Background: a toothed belt turns a robot's column. Its small pulley stands on a tongue of the fixed bearing plate, behind the column, where hands and glaze can reach it.

Requirements, with x forward from the column's axis and heights from the tongue's underside:
- Cover pulley and belt from above, from both sides and from behind.
- The tongue is 129 mm wide and 10 mm thick, and ends at x = -284. It has M4 threads in both edges at x = -250 and -130, 5 mm up.
- Screw heads on the tongue's end reach x = -292. The belt's tension screw is among them, 14 mm up, and a key must reach it from behind with the cover on.
- Pulley and end screw reach 54 mm up.
- A disc 245 mm across turns with the column, 82 to 92 mm up.
- Below the disc turns the column's hub, 225 mm across, 48 to 82 mm up. The belt runs on under it to the column's pulley, over the bearing plate, which is 220 mm across there and 10 mm thick. On each side of the belt a fixed stop block, 40 mm up, reaches back to x = -61, y = ±91.
- No load but a knock. 30 a year.

One sheet with five folds makes the top, two sides with an ear each, and the back, so nothing is welded. I use 1.5 mm DC01, laser-cut, folded, tumbled and powder coated against the glaze.

The sides stand 129 mm apart inside and sit against the tongue's edges, where four M4 screws hold them. The top is level with the upper face of the turning disc. A cut of 251 mm diameter follows the disc and leaves a gap of 3 mm, too narrow for a finger.

Sides that end at x = -110 would leave the belt open in front of it, where fingers reach it through the gap of 38 mm between bearing plate and hub. So below 79 mm up each side runs on to x = -96, 3 mm from the hub, and from there an ear, 12 to 45 mm up, is folded out to x = -64, y = ±88, within 4 mm of the stop block. Over the block 8 mm stay open, but the belt lies more than 20 mm in. In front of the blocks the gap stays open, but there the belt lies on the column's pulley and turns with it like the hub above. The column's stop pin hangs from the hub into this open gap and can crush a finger against the blocks' buffers. The cover doesn't guard that, so the drive must be switched off before anyone reaches in. The ears take two of the five folds, and as they reach under the hub, the cover goes on from behind.

The back wall stands at x = -297, clear of the screw heads, and ends 18 mm above the tongue's underside. A key passes below it to the tension screw. The lower rear corners of the sides are cut off by 15 mm.

The back is 124 mm wide and leaves narrow open corners, which let the folds be made freely.

The part in FreeCAD (millimetres):

```python
"""Belt cover. The top's outer face is z = 0."""

import math

import FreeCAD as App
import Part
from FreeCAD import Vector

UP = Vector(0, 0, 1)
FRONT = Vector(1, 0, 0)
FAR = Vector(0, 1, 0)
CLEAR = {3: 3.4, 4: 4.5, 5: 5.5, 6: 6.6, 8: 9, 10: 11}
BASE_T = 35
BASE_Z = 75
RING_H = 45
RING_Z = BASE_Z + BASE_T
PLATE_T = 10
PEDESTAL_Z, PEDESTAL_H = RING_Z + RING_H + PLATE_T, 205
DECK_Z = PEDESTAL_Z + PEDESTAL_H
COVER_X, COVER_W, COVER_Z, COVER_T, COVER_CUT = (-297, -110), 132, (370, 462), 1.5, 18
COVER_SCREWS_X = (-250, -130)
COVER_SIDE_X, COVER_SIDE_H = -96, 79  # under the turning disc the sides run on, close to the hub
EAR_L, EAR_Z = 38, (12, 45)  # from the sides to the stop blocks, between bearing plate and hub; heights from the sides' lower edge
TABLE_D = 245


def drill(shape, points, out, d, depth):
    """Holes from points on the face that looks toward out."""
    return shape.cut([Part.makeCylinder(d / 2, depth, p - out * depth, out) for p in points])


def angle_section(t, legs, origin, x_dir):
    """Sheet bent square at a radius of one thickness; the outer corner is the origin, the legs run along x_dir and down."""
    def p(u, v):
        return origin + x_dir * u - UP * v

    outer = 2 * t - 2 * t * math.sqrt(0.5)
    inner = 2 * t - t * math.sqrt(0.5)
    edges = Part.makePolygon([p(2 * t, 0), p(legs[0], 0), p(legs[0], t), p(2 * t, t)]).Edges
    edges.append(Part.Arc(p(2 * t, t), p(inner, inner), p(t, 2 * t)).toShape())
    edges += Part.makePolygon([p(t, 2 * t), p(t, legs[1]), p(0, legs[1]), p(0, 2 * t)]).Edges
    edges.append(Part.Arc(p(0, 2 * t), p(outer, outer), p(2 * t, 0)).toShape())
    return Part.Face(Part.Wire(edges))


def ear_section(t, length, origin, y_dir):
    """Sheet bent outward, 3 out for 4 along, at a radius of one thickness; its inner face turns at the origin."""
    def p(u, v):
        return origin + FRONT * u + y_dir * v

    u, v = -2 * t / 3, 2 * t  # centre of the bend
    du, dv = t / math.sqrt(10), -3 * t / math.sqrt(10)  # from there to the middle of the smaller arc
    edges = [Part.Arc(p(u, 0), p(u + 2 * du, v + 2 * dv), p(0.8 * 2 * t / 3, 0.6 * 2 * t / 3)).toShape()]
    edges += Part.makePolygon([
        p(0.8 * 2 * t / 3, 0.6 * 2 * t / 3),
        p(0.8 * length, 0.6 * length),
        p(0.8 * length - 0.6 * t, 0.6 * length + 0.8 * t),
        p(-t / 15, 1.2 * t),
    ]).Edges
    edges.append(Part.Arc(p(-t / 15, 1.2 * t), p(u + du, v + dv), p(u, t)).toShape())
    edges += Part.makePolygon([p(u, t), p(-2 * t, t), p(-2 * t, 0), p(u, 0)]).Edges
    return Part.Face(Part.Wire(edges))


(rear, front), half, drop, t = COVER_X, COVER_W / 2, COVER_Z[1] - COVER_Z[0], COVER_T
sheets = []
for side in (1, -1):
    corner = Vector(rear + 2 * t, side * half, 0)
    sheets.append(angle_section(t, (half, drop), corner, FAR * -side).extrude(FRONT * (front - rear - 2 * t)))
    inside, outside = side * (half - t), side * half
    sheets.append(Part.makeBox(COVER_SIDE_X - front, t, COVER_SIDE_H, Vector(front, min(inside, outside), -drop)))
    fold = Vector(COVER_SIDE_X + 2, inside, EAR_Z[0] - drop)  # the bend begins 1 in front of the side's edge, so the sheet doesn't tear
    sheets.append(ear_section(t, EAR_L, fold, FAR * side).extrude(UP * (EAR_Z[1] - EAR_Z[0])))
rear_w = 2 * (half - 2 * t - 1)
sheets.append(angle_section(t, (4 * t, drop - COVER_CUT), Vector(rear, -rear_w / 2, 0), FRONT).extrude(FAR * rear_w))
cover = sheets[0].multiFuse(sheets[1:]).removeSplitter()

cover = drill(cover, [Vector(0, 0, 0)], UP, TABLE_D + 6, t)
cut_corners = [
    Vector(rear, -half, -drop + COVER_CUT),
    Vector(rear, -half, -drop),
    Vector(rear + COVER_CUT, -half, -drop),
]
cover = cover.cut(Part.Face(Part.makePolygon(cut_corners + cut_corners[:1])).extrude(FAR * COVER_W))
cover = drill(cover, [Vector(x, half, DECK_Z + PLATE_T / 2 - COVER_Z[1]) for x in COVER_SCREWS_X], FAR, CLEAR[4], COVER_W)

result = cover.removeSplitter()
Part.show(result)
```
